Each gripper carries one of these plates, the removable half of a robot tool changer; 1,000 a year. Datum: coupling face and axis, angles anticlockwise seen on that face. The robot side's 30.8 mm hub must seat 1.3 mm below the face. From it rise four air spigots at ±6, ±6 mm, 9.7 mm wide and 5 mm high, with 7.5 x 1.5 mm O-rings in grooves 7.6 mm across, lying 0.9 to 3 mm above the hub. Three steel pins with 7.98 mm feet, 3.5 mm deep, stand at 0, 117 and 243 degrees on 20 mm radius, held by M4 x 12 screws from behind that need 10.5 mm in the pin. Grippers fix by M4 countersunk screws at 60, 180 and 300 degrees on that radius, or by M3 screws on 33 x 15 mm, with 4 mm dowels at the centre and at 270 degrees. Four M5 side ports carry 6 bar. The payload is 5 kg. Limits: 60 mm diameter, 11 mm thickness.

Hub seat, sockets and pin seats must agree closely, so they are bored in one set-up in a turned 7075-T6 blank. Hard anodising follows, with the recess and seats masked.

The recess is 31.2 mm wide and 1.3 mm deep. Each 10 mm socket squeezes its ring to 1.2 mm and has a shallow 30 degree mouth to ease it in. It is 6.1 mm deep, so 1.1 mm stays free beyond the spigot. The air drilling, 2.5 mm wide, dips by 10 degrees from the port to open in that end of the socket. A level one would open onto the O-ring.

At 50 mm diameter, the 8 mm pin seats leave 1 mm of wall at the round rim, and one leaves 0.7 mm at the wide flat. I keep them a slip fit, so the wall isn't stretched. The screw heads sink 4.5 mm from the rear, which leaves a 1.5 mm web under each foot. The total thickness is 9.5 mm, with 2.1 mm below the sockets.

The model, in CadQuery:

```python
"""Tool plate. Its rear lies on z = 0, and the coupling face looks up at z = 9.5."""

from math import cos, radians, sin, tan
import cadquery as cq

OUTER_D = 50
OUTER_R = OUTER_D / 2
EDGE = 0.3
BOLT_R = 20
PIN_ANGLES = (0, 117, 243)  # uneven, so that the halves mate one way only
MOUNT_ANGLES = (60, 180, 300)
MOUNT_BORE_D = 8  # ends in a 90 degree seat for a countersunk head of 7.5, DIN 965 M4
CENTRE_D = 4  # for a 4 mm centring dowel, ISO 2338
CLOCK_DEPTH = 4  # a second such dowel on the bolt circle, opposite the wide flat, clocks each rear face
AIR_PITCH = 12
PORT_ANGLES = (40, 140, 220, 320)
PORT_FLAT_R = 24.4
SIDE_FLAT_R, TOOL_FLAT_ANGLE = 22.5, 90  # the wide flats lie in one plane when the halves are coupled
PORT_THREAD_DEPTH = 6  # M5 x 0.8 pneumatic ports, with room for a fitting 9 across
PORT_DRILL_DEPTH = 7.5
SINK = 0.2
M3, M4, M5, M7 = 3, 4, 5, 7
TAP_DRILL = {M3: 2.5, M4: 3.3, M5: 4.2, M7: 6.25}
CLEARANCE = {M3: 3.4, M4: 4.5}
HEAD_BORE = {M3: 6, M4: 7.5}
REAM_STOCK, REAM_RUN_OUT = 0.2, 0.7
TOOL_H, TOOL_PORT_Z = 9.5, 5
TOOL_PASSAGE = (2.5, 12.2, 10)  # dips to the socket's floor, so that it opens beyond the O-ring
RECESS_D, RECESS_DEPTH = 31.2, 1.3
SOCKET_D, SOCKET_DEPTH, SOCKET_MOUTH, SOCKET_FLANK = 10, 6.1, 0.35, 30
TOOL_MOUNT_DEPTH = 1.8
TOOL_GRID = (33, 15)  # four M3 threads
PIN_SEAT_D = 8
PIN_SEAT_DEPTH = 3.5
PIN_SCREW_Z = 4.5


def polar(r, angle):
    return r * cos(radians(angle)), r * sin(radians(angle))


PINS = [polar(BOLT_R, a) for a in PIN_ANGLES]
MOUNTS = [polar(BOLT_R, a) for a in MOUNT_ANGLES]
QUADRANTS = ((1, 1), (-1, 1), (-1, -1), (1, -1))
AIR = [(i * AIR_PITCH / 2, j * AIR_PITCH / 2) for i, j in QUADRANTS]
GRID = [(i * TOOL_GRID[0] / 2, j * TOOL_GRID[1] / 2) for i, j in QUADRANTS]


def above(points, z):
    """Places on a face that looks up."""
    return [cq.Location((x, y, z)) for x, y in points]


def below(points, z=0):
    """Places on a face that looks down."""
    return [cq.Location((x, y, z), (1, 0, 0), 180) for x, y in points]


def radial(angle, r, z):
    """A place on the rim that looks outward."""
    return cq.Location(cq.Plane(origin=(*polar(r, angle), z), xDir=(0, 0, 1), normal=(*polar(1, angle), 0)))


def hole(d, depth, mouth=0.0, point=180, flank=45):
    """What a drill takes out below z = 0, with a lead-in at the mouth and the drill's point."""
    r = d / 2
    tip = r * tan(radians(90 - point / 2))
    lead_in = [(r, -mouth / tan(radians(flank))), (r + mouth, 0)] if mouth else [(r, 0)]
    return (
        cq.Workplane("XZ")
        .polyline([(0, 0), (0, -depth - tip), (r, -depth), *lead_in])
        .close()
        .revolve(360, (0, 0), (0, 1))
        .val()
    )


def holes(places, *cutters):
    return cq.Workplane().newObject([cutter.moved(place) for place in places for cutter in cutters])


def dowel_holes(places, d, depth):
    """Blind reamed holes."""
    return holes(places, hole(d, depth, SINK), hole(round(d - REAM_STOCK, 1), depth + REAM_RUN_OUT, point=140))


def mounting_holes(z, depth, d, mouth=0.0):
    """Through holes under sunk seats for countersunk heads."""
    return holes(above(MOUNTS, z), hole(MOUNT_BORE_D, depth, mouth, point=90), hole(d, z))


def clock_at(side_angle):
    return polar(BOLT_R, side_angle + 180)


def flats(side_angle):
    """Angle and distance of each flat on a half's rim."""
    return [*((angle, PORT_FLAT_R) for angle in PORT_ANGLES), (side_angle, SIDE_FLAT_R)]


def rim(side_angle, height):
    """The round body of a half, with a flat for the fitting at each port."""
    body = cq.Workplane().circle(OUTER_R).extrude(height)
    for angle, r in flats(side_angle):
        body = body.cut(
            cq.Workplane()
            .box(OUTER_R, OUTER_D, height, centered=(False, True, False))
            .translate((r, 0, 0))
            .rotate((0, 0, 0), (0, 0, 1), angle)
        )
    return body


def passage_start(angle, z, dip):
    """Where the passage drill enters a port. It crosses the port's axis at the middle of the thread, and so leaves that whole."""
    start = radial(angle, PORT_FLAT_R, z + PORT_THREAD_DEPTH / 2 * tan(radians(dip)))
    return start * cq.Location((0, 0, 0), (0, 1, 0), dip)


def air_ports(z, passage_d, length, dip):
    ports = holes([radial(a, PORT_FLAT_R, z) for a in PORT_ANGLES],
                  hole(M5, PORT_THREAD_DEPTH, SINK), hole(TAP_DRILL[M5], PORT_DRILL_DEPTH, point=118))
    return ports.add(holes([passage_start(a, z, dip) for a in PORT_ANGLES], hole(passage_d, length, point=118)))


plate = (
    rim(TOOL_FLAT_ANGLE, TOOL_H)
    .faces("|Z").edges().chamfer(EDGE)
    .cut(holes(above([(0, 0)], TOOL_H), hole(RECESS_D, RECESS_DEPTH)))
    .cut(holes(above([(0, 0)], TOOL_H - RECESS_DEPTH), hole(CENTRE_D, TOOL_H, SINK)))
    .cut(holes(above(AIR, TOOL_H - RECESS_DEPTH), hole(SOCKET_D, SOCKET_DEPTH, SOCKET_MOUTH, flank=SOCKET_FLANK)))
    .cut(air_ports(TOOL_PORT_Z, *TOOL_PASSAGE))
    # Two ways to fasten a gripper: three M4 screws passed from the front, or four M3 threads
    .cut(mounting_holes(TOOL_H, TOOL_MOUNT_DEPTH, CLEARANCE[M4]))
    .cut(holes(above(GRID, TOOL_H), hole(M3, TOOL_H, SINK)))
    # Clocking hole in the rear
    .cut(dowel_holes(below([clock_at(TOOL_FLAT_ANGLE)]), CENTRE_D, CLOCK_DEPTH))
    # Pin seats; their screws come from the rear
    .cut(holes(above(PINS, TOOL_H), hole(PIN_SEAT_D, PIN_SEAT_DEPTH, SINK)))
    .cut(holes(below(PINS), hole(HEAD_BORE[M4], PIN_SCREW_Z), hole(CLEARANCE[M4], TOOL_H)))
)

result = plate
```
